Each armrest of a wheelchair flips up about a plate that stands on the end of a 31.4 mm square aluminium slide. From the slide's axis, y rearward and z up, the arm's 14 mm pivot pin lies at (62, 102) in a bush 16 mm outside and 10 mm long, with 36 mm bronze washers against both faces; the arm rests through a 13.5 mm round boss at (-27, 58), and a 5 mm latch pin enters at (9, 75). With the arm down, a lug on it fills the ring from 11.9 to 21 mm round the pivot, between 60 and 105 degrees from the rear, and must stop it after 100 degrees of flip. The boss presses down with 4.2 kN, the pivot pulls up with 3.2 kN, and someone may pull the raised arm back with 100 N at 505 mm; two plastic covers screw through at (8, -41) and (15, -76), two cables leave the slide's hollow on the left and three on the right, the thickest 4.5 mm, and 4,000 are needed a year.

All the interfaces lie in one plane, so a flat plate does the job. I take 10 mm 6061-T6, the bush's length, laser cut and welded to the slide. The same blank serves left and right.

The pivot hole is reamed to 16 mm for the bush, which sees 3,200 / (14 × 10) = 23 MPa. Both faces stay flat round it for the washers.

A level shoulder at z 51 takes the resting boss, so the arm's load doesn't hang on the latch. The latch hole is 5.5 mm, which lets the 5 mm pin find it.

The stop is a cut-out in the plate's head, from 11.3 mm radius outward. It runs from -40 to 109 degrees: the lug's own 45 degrees and its 100 degrees of travel, plus 4 degrees free at the lowered end. The pull of 100 N gives 50 Nm, or 3.5 kN at 14.5 mm radius. On a face of about 5 × 10 mm that is 70 MPa.

A 16 mm hole over the slide's hollow passes the cables.

The model, in CadQuery:

```python
"""Arm tongue. Its head carries the arm's pivot, its shoulder the arm's weight, its tail the two covers.
x runs rearward and y up, with the slide's axis at (471.1, 532); z runs through the thickness."""

import math
import cadquery as cq


def sin(a):
    return math.sin(math.radians(a))


def cos(a):
    return math.cos(math.radians(a))


def tan(a):
    return math.tan(math.radians(a))


def orbit(r, angle, centre=(0, 0)):
    return centre[0] + r * cos(angle), centre[1] + r * sin(angle)


CLEAR = {3: 3.4, 4: 4.5, 5: 5.5, 6: 6.6, 8: 9, 10: 11}
COLUMN_LEAN = 23
COLUMN_FOOT = (292, 110)
PAN_TOP = 556
ARM_PIVOT = (533, 634)
CARRIER_AT = (464, 570)
CARRIER_LEAN = 11
INDEX_HOLE = {8: 8.7, 5: 5.5}
PAN_T = 4
PAN_UNDER = PAN_TOP - PAN_T
RAIL_H = 40
SLIDE_Z = PAN_UNDER - RAIL_H / 2
SLIDE_Y = COLUMN_FOOT[0] + (SLIDE_Z - COLUMN_FOOT[1]) * tan(COLUMN_LEAN)
PLATE_T, ARM_FLIP, TONGUE_R, TONGUE_EDGE, ARM_REST, ARM_LATCH = 10, 100, 17, -47, (444, 590), (480, 607)
PIVOT_BUSH = 16
LUG_ARC = (60, 105)
LUG_INSIDE = 11.9
COVER_HOLES = (-80, -116)


def rounds(ring):
    """For each corner (point, radius) of a ring: where its arc starts, the corner, where it ends, and the arc's weight."""
    ways = [((ring[i - 1][0] - p), (ring[(i + 1) % len(ring)][0] - p)) for i, (p, _) in enumerate(ring)]
    turns = [180 - math.degrees(a.getAngle(b)) for a, b in ways]
    legs = [r * tan(t / 2) for (_, r), t in zip(ring, turns)]
    fits = [min(1, (b.Length - 0.4) / max(legs[i] + legs[(i + 1) % len(ring)], 1e-9)) for i, (_, b) in enumerate(ways)]
    legs = [leg * min(fits[i - 1], fits[i]) for i, leg in enumerate(legs)]
    return [(p + a.normalized() * leg, p, p + b.normalized() * leg, cos(t / 2)) for (p, _), (a, b), leg, t in zip(ring, ways, legs, turns)]


def outline(corners):
    """The closed wire through corners (u, v, radius)."""
    arcs = rounds([(cq.Vector(u, v, 0), r) for u, v, r in corners])
    start = arcs[-1][2]
    wire = cq.Workplane("XY").moveTo(start.x, start.y)
    for a, p, b, k in arcs:
        middle = (a + b + p * (2 * k)) * (1 / (2 + 2 * k))
        wire = wire.lineTo(a.x, a.y).threePointArc((middle.x, middle.y), (b.x, b.y))
    return wire.close()


def turned_about(centre, angle, u, v):
    return centre[0] + u * cos(angle) - v * sin(angle), centre[1] + u * sin(angle) + v * cos(angle)


def on_carrier(u, v):
    return turned_about(CARRIER_AT, CARRIER_LEAN, u, v)


def sector(inside, outside, first, last):
    """Part of a ring about the arm's pivot, between two angles."""
    middle = (first + last) / 2
    return (
        cq.Workplane("XY")
        .moveTo(*orbit(inside, first, ARM_PIVOT))
        .threePointArc(orbit(inside, middle, ARM_PIVOT), orbit(inside, last, ARM_PIVOT))
        .lineTo(*orbit(outside, last, ARM_PIVOT))
        .threePointArc(orbit(outside, middle, ARM_PIVOT), orbit(outside, first, ARM_PIVOT))
        .close()
    )


y, r, ledge = ARM_REST[0], TONGUE_R, ARM_REST[1] - 7
head = [(*turned_about(ARM_PIVOT, TONGUE_EDGE, r, r), r - 0.2), (*orbit(r / cos(38.5), TONGUE_EDGE + 128.5, ARM_PIVOT), r - 0.2)]
corners = [
    (*on_carrier(-20, -130), 16),
    (*on_carrier(20, -130), 16),
    (*on_carrier(28, -30), 30),
    (*turned_about(ARM_PIVOT, TONGUE_EDGE, r, -72), 8),
    *head,
    (ARM_LATCH[0] - 12, ARM_LATCH[1] + 11, 8),
    (y + 13, ledge, 3),
    (y - 9, ledge, 2),
    (*on_carrier(-28, -30), 30),
]

result = (
    outline(corners)
    .extrude(PLATE_T)
    .cut(sector(LUG_INSIDE - 0.6, 30, LUG_ARC[0] - ARM_FLIP, LUG_ARC[1] + 4).extrude(PLATE_T))
    .pushPoints([(SLIDE_Y, SLIDE_Z)])
    .circle(8)
    .cutThruAll()
    .pushPoints([ARM_PIVOT])
    .circle(PIVOT_BUSH / 2)
    .cutThruAll()
    .pushPoints([ARM_LATCH])
    .circle(INDEX_HOLE[5] / 2)
    .cutThruAll()
    .pushPoints([on_carrier(0, v) for v in COVER_HOLES])
    .circle(CLEAR[3] / 2)
    .cutThruAll()
)
```
